- Turns single LEDs into two evenly glowing blue eyes on a robot's face.
- Datum: the face's middle line and the eyes' base line.
- It lies behind a black mask whose back is part of an ellipsoid: half axes 110 mm across, 135 mm deep and 115 mm high. The ellipsoid's centre is 14 mm above the datum.
- The mask has two arched windows, centred 39 mm to each side, 48 mm wide, from 6 mm below to 32 mm above the datum.
- Four bosses behind the mask leave free the height from 16 mm below to 47 mm above the datum.
- The LED board is flat and upright, 97 mm ahead of the ellipsoid's centre.
- No load; dry and closed in, slightly warm from the LEDs. No screws can show.
- 400 a year.

One piece behind both windows is simpler to place than two. I mould it in opal acrylic, tinted blue, which scatters the light and gives the colour at once.

It follows the mask's back with a 0.1 mm gap for glue, so light can't leak sideways between the two. It is 1.5 mm thick, the same all over, so that both eyes glow alike.

The outline is a rounded rectangle, 136 x 48 mm. It laps the windows by about 5 mm all round: room for the glue, and no bare edge in view. Its lower edge lies 11 mm below the datum and its upper edge 37 mm above, clear of the bosses.

Because it is curved and the board is flat, the distance to the LEDs falls from about 28 mm at an eye's middle to about 12 mm at its outer side. Single LEDs may show there first, so that spot is to be tested.

CAD program (CadQuery, mm):

```python
"""Eye diffuser. z is up and the face looks to -y. The datum lies at x = 0, z = 1366, and the ellipsoid's centre at x = 0, y = 12, z = 1380."""

import cadquery as cq

WALL = 2.5  # of the visor, which lies ahead of the mask
GLUE = 0.1
NECK_Y = 10
HEAD_Z, HEAD, FACE_DEPTH = 1380, (115, 126, 120), 138  # half width, depth behind the ears and half height; depth ahead of them
MASK_AT = WALL + GLUE
MASK_T = 2
EYE_X = 39
EYE_Z = 1366
EYE_W = 48
EYE_H = 32


def skull(depth=0.0):
    """The ellipsoid of the face, so far under its skin. Its widest line lies 2 beyond the seam, for draft."""
    width, length, height = (r - depth for r in (HEAD[0], FACE_DEPTH, HEAD[2]))
    stretch = cq.Matrix(
        [
            [width / height, 0, 0, 0],
            [0, (length + 2) / height, 0, NECK_Y + 2],
            [0, 0, 1, HEAD_Z],
            [0, 0, 0, 1],
        ]
    )
    ball = cq.Workplane("XY").sphere(height).val()
    return cq.Workplane(obj=ball.transformGeometry(stretch))


DIFFUSER_AT, DIFFUSER_T = MASK_AT + MASK_T + GLUE, 1.5

outline = (
    cq.Workplane("XZ", origin=(0, -70, EYE_Z + 13))
    .rect(2 * EYE_X + EYE_W + 10, EYE_H + 16)
    .extrude(110)
    .edges("|Y")
    .fillet(14)
)

# A thin moulding: the layer between two bodies, inside an outline.
result = outline.intersect(skull(DIFFUSER_AT)).cut(skull(DIFFUSER_AT + DIFFUSER_T))
```
